A servo motor's encoder needs a hub on the end of the shaft. Take the rear face of the rear bearing as zero, with heights rearward. The shaft's tail is 8.02 mm across, ends at 6.0 mm and has an M3 thread in its end. The shaft's 10 mm seat for the bearing stops 0.3 mm short of zero. The hub must press the bearing's inner ring (10 mm bore, 15.1 mm outside) against its shoulder. Between 0.4 and 2 mm it passes through a fixed 14 mm hole that holds grease back.

It carries a glass code disc, 33 x 14 x 1 mm, with its front face at 7.5 mm. The disc is bonded and shifted a few hundredths to centre it. A ring magnet, 12 x 6 x 2 mm and magnetised across, sits on the axis with its front face at 8.0 mm; a sensor behind reads its field. The circuit board starts at 11 mm. 6500 rpm, 85 °C, 100,000 a year.

The disc's seat has to run true to the bore, so I turn the hub from bar. 6061-T6 is non-magnetic and leaves the ring magnet's field alone.

The 8 mm bore is 0.02 mm tight on the tail. An M3 screw through the 1.5 mm web pulls the hub against the bearing's inner ring. The bore is 6.5 mm deep and the tail ends at 6.0 mm, so the hub meets the bearing before it bottoms on the shaft.

The sleeve is 13 mm across, which leaves 0.5 mm all round in the grease hole and still bears on the inner ring. A 20 mm flange, 1.2 mm thick, gives the disc a bonding seat 3 mm wide. The spigot above it is 13.9 mm in the disc's 14 mm hole, so the disc can move 0.05 mm each way.

A 12.1 mm pocket, 1.5 mm deep, takes the magnet. The screw's head fits through the magnet's hole.

The part in CadQuery (millimetres):

```python
"""Encoder hub. Pressed on the shaft's tail, where it holds 4 N m cold and 2.5 N m at 100 C; it clamps the rear bearing's inner ring.
z runs rearward, and the bearing's rear face, the brief's zero, is at z = 49.5"""

import cadquery as cq

EDGE = 0.3
PLAY = 0.1
CLEAR = {2: 2.4, 2.5: 2.9, 3: 3.4}  # clearance holes, ISO 273
NECK_D = 13
TAIL_D = 8
REAR_W = 8
REAR_Z = 41.5
REAR_END_Z = REAR_Z + REAR_W
HUB_FLANGE_D, HUB_FLANGE_T, HUB_BORE_Z, HUB_SCREW_Z, HUB_TOP_Z = 20, 1.2, 56, 57.5, 59
DISC_ID = 14
DISC_Z = 57
TURN_MAGNET_D = 12

bore, sleeve, flange, spigot = TAIL_D / 2, NECK_D / 2, HUB_FLANGE_D / 2, (DISC_ID - PLAY) / 2
hub = (
    cq.Workplane("XZ")
    .polyline([
        (0, HUB_BORE_Z), (bore, HUB_BORE_Z), (bore, REAR_END_Z + EDGE), (bore + EDGE, REAR_END_Z), (sleeve, REAR_END_Z),
        (sleeve, DISC_Z - HUB_FLANGE_T), (flange, DISC_Z - HUB_FLANGE_T), (flange, DISC_Z), (spigot, DISC_Z),
        (spigot, HUB_TOP_Z - EDGE), (spigot - EDGE, HUB_TOP_Z), (0, HUB_TOP_Z)])
    .close()
    .revolve(360, (0, 0), (0, 1))
    .faces(">Z").workplane(origin=(0, 0, HUB_TOP_Z))
    .cboreHole(CLEAR[3], TURN_MAGNET_D + PLAY, HUB_TOP_Z - HUB_SCREW_Z)
)

result = hub
```
